In a screwdriving head a vacuum nozzle slides up and down round the bit. This part carries the nozzle on its small guide carriage and takes the cylinder's push. Datum: the bit's axis and the nozzle's shoulder.

- Nozzle: 12 mm neck, 10 mm long, above an 18 mm shoulder; removable and held without play.
- Carriage: 20 mm wide, front face 35 mm behind the bit, centre 13 mm below the shoulder, four M3 threads on 15 x 10 mm, only 3 mm deep. The part must line up with it.
- Push rod: 26 mm right and 33 mm behind. A 4 mm shoulder screw hangs the part from it, and a 7.6 mm spring presses from above. Force up to 90 N.
- Room above, as the part rises: from 15 mm left to 20 mm right and 19 mm in front. From 21 mm behind the bit it widens to 42 mm right. It ends 44 mm behind the bit, at the plate that carries the guide's rail.
- Low weight; 100 a year.

Nozzle, carriage and push rod lie in three places round the bit, so the part is an L with an ear, milled from 6061 bar and anodised.

The level arm is 10 mm thick, as long as the nozzle's neck. A 12 mm bore with a 1.5 mm slit grips that neck, closed by one M4 screw 13 mm beside the bit, so the nozzle comes out by loosening a single screw.

The leg hangs down in front of the carriage. A groove 1 mm deep and 20.3 mm wide lines it up: the carriage is pushed against one flank while the screws are tightened. At the groove the leg is 7.5 mm thick, so an M3 x 10 screw enters 2.5 of the 3 mm of thread.

The ear has a 5 mm hole, loose round the 4 mm shoulder, so the rod can stand slightly aside. Where it leaves the arm its narrowest section is about 13 x 10 mm; 90 N at 7 mm gives 2.9 MPa there.

The part in OpenSCAD (millimetres):

```openscad
// Nozzle holder.
// An L that a groove locates on the small carriage; its slit arm grips the nozzle's neck.
// The bit's axis is at x = -32, y = -143 and the nozzle's shoulder at z = -16; the front is toward -y, and right is +x.

$fn = 96;
eps = 0.01;

PITCH_M4 = 0.7;
TAP_DRILL_M4 = 3.3;
CLEARANCE_M3 = 3.4;
CLEARANCE_M4 = 4.5;
DRILL_POINT = 118;
LEAD_IN = 0.5;  // chamfer on bores, spigots and shaft ends
SLIT = 1.5;
BACK_Y = -68;
BACK_T = 10;
BACK_FACE = BACK_Y - BACK_T;
BIT_X = -32;
BIT_Y = -143;
SLIDE_Y = BACK_FACE - 13;
SLIDE_T = 8;
SLIDE_FACE = SLIDE_Y - SLIDE_T;
SMALL_CARRIAGE_Z = -29;
SMALL_CARRIAGE_HOLES = [for (x = [-7.5, 7.5], z = [-5, 5]) [x, z]];
SMALL_CARRIAGE_W = 20;
SMALL_GUIDE_H = 10;
GUIDE_GROOVE = 1;
GROOVE_ROOM = 0.3;  // beside the carriage, which is pushed against the groove's left flank as the screws are tightened
SMALL_RAIL_Y = SLIDE_FACE + GUIDE_GROOVE;
HOLDER_Z = [-16, -6];
HOLDER_X = [-46, -13];
HOLDER_Y = SMALL_RAIL_Y - SMALL_GUIDE_H + GUIDE_GROOVE;
HOLDER_FRONT = -156;
HOLDER_FOOT = -41;
HOLDER_LEG = 8.5;
HOLDER_EAR = [1, -101, -117];  // ear: its end, rear and front
HOLDER_SCREW_X = -19;
HOLDER_FILLET = 5.5;
NOZZLE_NECK = 12;
EAR_HOLE_D = 5;
SMALL_CYLINDER_AT = [-6, -110];
TAP_DEPTH = 10;
HOLDER_MIDDLE = (HOLDER_Z[0] + HOLDER_Z[1]) / 2;

module block(xs, ys, zs) {
    translate([xs[0], ys[0], zs[0]])
        cube([xs[1] - xs[0], ys[1] - ys[0], zs[1] - zs[0]]);
}

function arc(centre, r, from, to, steps = 24) =
    [for (i = [0:steps]) let (a = from + (to - from) * i / steps)
        centre + r * [cos(a), sin(a)]];

module holder_outline() {
    left = HOLDER_X[0];
    right = HOLDER_X[1];
    end = HOLDER_EAR[0];
    rear = HOLDER_EAR[1];
    front = HOLDER_EAR[2];
    notch = right - 4;
    r = HOLDER_FILLET;
    polygon(concat(
        [[left, HOLDER_FRONT], [right, HOLDER_FRONT]],
        arc([right + r, front - r], r, 180, 90),
        [[end, front], [end, rear], [notch + 3.5, rear]],
        arc([notch + 3.5 - r, HOLDER_Y + r], r, 0, -90),
        [[left, HOLDER_Y]]
    ));
}

// The neck's bore, with a lead-in at the shoulder.
module neck_bore() {
    translate([BIT_X, BIT_Y, HOLDER_Z[0]]) {
        translate([0, 0, -eps])
            cylinder(d = NOZZLE_NECK, h = HOLDER_Z[1] - HOLDER_Z[0] + 2 * eps);
        translate([0, 0, -eps])
            cylinder(d1 = NOZZLE_NECK + 2 * (LEAD_IN + eps), d2 = NOZZLE_NECK, h = LEAD_IN + eps);
    }
}

// The clamping screw: clearance in front of the slit, thread behind it.
module clamp_screw() {
    drilled = TAP_DEPTH + 2.5 * PITCH_M4;  // depth of the drill's full diameter
    r = TAP_DRILL_M4 / 2;
    point = r / tan(DRILL_POINT / 2);

    translate([HOLDER_SCREW_X, HOLDER_FRONT - eps, HOLDER_MIDDLE])
        rotate([-90, 0, 0])
            cylinder(d = CLEARANCE_M4, h = BIT_Y - HOLDER_FRONT + eps);
    translate([HOLDER_SCREW_X, BIT_Y, HOLDER_MIDDLE])
        rotate([-90, 0, 0]) {
            cylinder(d = 4, h = TAP_DEPTH);
            rotate_extrude()
                polygon([[0, 0], [r, 0], [r, drilled], [0, drilled + point]]);
        }
}

module carriage_holes() {
    for (p = SMALL_CARRIAGE_HOLES)
        translate([BIT_X + p[0], HOLDER_Y + eps, SMALL_CARRIAGE_Z + p[1]])
            rotate([90, 0, 0])
                cylinder(d = CLEARANCE_M3, h = HOLDER_LEG + 2 * eps);
}

module nozzle_holder() {
    difference() {
        translate([0, 0, HOLDER_FOOT])
            linear_extrude(HOLDER_Z[1] - HOLDER_FOOT)
                holder_outline();

        // below the arm and the ear
        block([HOLDER_X[0] - eps, HOLDER_EAR[0] + eps],
              [HOLDER_FRONT - eps, HOLDER_Y - HOLDER_LEG],
              [HOLDER_FOOT - eps, HOLDER_Z[0]]);
        block([HOLDER_SCREW_X, HOLDER_EAR[0] + eps],
              [HOLDER_FRONT - eps, HOLDER_EAR[1] + eps],
              [HOLDER_FOOT - eps, HOLDER_Z[0]]);

        // groove for the carriage
        block([BIT_X - SMALL_CARRIAGE_W / 2, BIT_X + SMALL_CARRIAGE_W / 2 + GROOVE_ROOM],
              [HOLDER_Y - GUIDE_GROOVE, HOLDER_Y + eps],
              [HOLDER_FOOT - eps, HOLDER_Z[1] + eps]);

        neck_bore();

        // slit
        block([BIT_X, HOLDER_X[1] + eps],
              [BIT_Y - SLIT / 2, BIT_Y + SLIT / 2],
              [HOLDER_Z[0] - eps, HOLDER_Z[1] + eps]);

        // ear hole
        translate([SMALL_CYLINDER_AT[0], SMALL_CYLINDER_AT[1], HOLDER_Z[0] - eps])
            cylinder(d = EAR_HOLE_D, h = HOLDER_Z[1] - HOLDER_Z[0] + 2 * eps);

        clamp_screw();
        carriage_holes();
    }
}

nozzle_holder();
```
